A small clamp piece is needed to hold a toothed belt to the carriage of a sliding arm. The belt is GT2, 6 wide and 1.38 thick over its teeth. It lies back down on a flat aluminium face 14.5 wide and 18 long, teeth up.

Measured from one long edge of that face, the belt covers 7 to 13. Two M3 threads sit 3.2 from the same edge, 5 to each side of the middle. The belt's other run passes 12 mm above the face, over the belt only, so screws must go in beside it from above. The drive pulls with 20 N in service and 40 N at its peak, in both directions. Dry indoor air with some acid vapour. 40 a year.

Because both threads lie on one side of the belt, the jaw works as a lever. It bears on the face along the screws' side and presses the belt with the other.

It is milled from 6061, 14.5 x 18 to match the face and 4 thick. That leaves 8 mm under the belt's return run, and the M3 cap heads stand beside it. A rebate 1.1 deep starts 6.5 from the edge and runs out at the far side. The belt is 1.38 thick, so it is squeezed by a fifth when the jaw closes on the face, and the fitter cannot crush it further.

An M3 at a modest 1 kN, 3.2 from the edge, can press the belt's middle at 10 with 320 N. Two screws give up to 640 N, ample to close the jaw. Once it is closed, the face takes the rest, and only the belt's own squeeze grips it. Nine teeth of about 1 x 6 are 54 mm2, and rubber squeezed by a fifth pushes back with some 1.5 MPa, or 80 N. At a friction of 0.3 on both sides of the belt that holds about 50 N when new. Rubber loses perhaps a quarter of its push with time, which leaves some 36 N: enough for the 20 N of service, but 4 N short of the 40 N peak. Before the jaw is made, the rebate must be changed from 1.1 to 0.9 deep. The belt is then squeezed by a third, which about doubles the push and still holds some 70 N after that loss. The rebate is open at one side and both ends, so it needs no inside corners.

CAD program (build123d, mm):

```python
"""Y belt jaw. It seats on the face at z = 0; the long edge beside the screws is at x = 11.5, and the middle of the length at y = 0."""

from build123d import *

UP = (0, 0, 1)
SIDES = (-1, 1)
CLEAR = {3: 3.4, 4: 4.5, 5: 5.5}
GT2 = dict(pitch=2, back=0.38, land=0.25, depth=0.75, width=6, flange=16, hub=7)
Y_BELT_X = 21.5
FINGER_X = (19.5, 26)
FINGER_HEAD_X = 11.5
FINGER_HALF = 9
FINGER_FIX = 5
Y_JAW_T, Y_JAW_FIX_X = 4, 14.7


def block(x, y, z, mode=Mode.ADD):
    """A box between the limits x, y and z."""
    with Locations((min(x), min(y), min(z))):
        Box(*(abs(b - a) for a, b in (x, y, z)), align=Align.MIN, mode=mode)


def drill(points, way, d, depth):
    with Locations(*[Plane(p, z_dir=way) for p in points]):
        Cylinder(d / 2, depth, align=(Align.CENTER, Align.CENTER, Align.MIN), mode=Mode.SUBTRACT)


def belt_rebate(form):
    """Squeezes the belt by a fifth."""
    return round(0.8 * (form["back"] + form["land"] + form["depth"]), 1)


with BuildPart() as jaw:
    block((FINGER_HEAD_X, FINGER_X[1]), (-FINGER_HALF, FINGER_HALF), (0, Y_JAW_T))
    block((Y_BELT_X - GT2["width"] / 2 - 0.5, FINGER_X[1]), (-FINGER_HALF, FINGER_HALF), (0, belt_rebate(GT2)), Mode.SUBTRACT)
    drill([(Y_JAW_FIX_X, s * FINGER_FIX) for s in SIDES], UP, CLEAR[3], Y_JAW_T)

result = jaw.part
```
